A short link is wanted for a construction set, to join two pivots close together.

Take one pivot's axis as the datum; the distance to the other is yours to choose.
- Both ends take a hammered peg with a springy shank up to 16.9 mm across and a 27 mm cap. Two pegs side by side must leave at least 10 mm between caps, so that a child can get a fingertip in and pull.
- Caps should not overhang the link's sides.
- Either end may instead take a 12 mm bolt with a 22 mm head, which squeezes the link with about 200 N.
- It shares a layer with gears 5 mm thick.

Expect drops, damp and teeth marks. There are four in a set: 80,000 a year.

Caps of 27 mm with a 10 mm gap need at least 37 mm between pivots. I set 40, which leaves 13 mm for a fingertip.

The link is a round-ended bar of 5 mm plywood, 30 wide and 70 long overall. The width covers a cap with 1.5 mm to spare on each side. Both eyes are 17 mm, so the link turns on a peg, and a 22 mm bolt head still bridges the hole by 2.5 mm all round. There is 6.5 mm of wood around each eye and 23 between them. Plywood keeps those narrow rims from splitting, as its plies cross.

Identical eyes at both ends mean that a child cannot fit it the wrong way round. The strips are nested on sheets and routed, eyes first, then tumbled to soften the edges and painted.

CAD program (CadQuery, mm):

```python
"""Red strip."""

import cadquery as cq

PLY, STRIP_W, PEG_EYE = 5, 30, 17
RED_L = 40
length = RED_L

result = (
    cq.Workplane("XY")
    .center(length / 2, 0)
    .slot2D(length + STRIP_W, STRIP_W)
    .extrude(PLY)
    .pushPoints([(-length / 2, 0), (length / 2, 0)])
    .circle(PEG_EYE / 2)
    .cutThruAll()
)
```
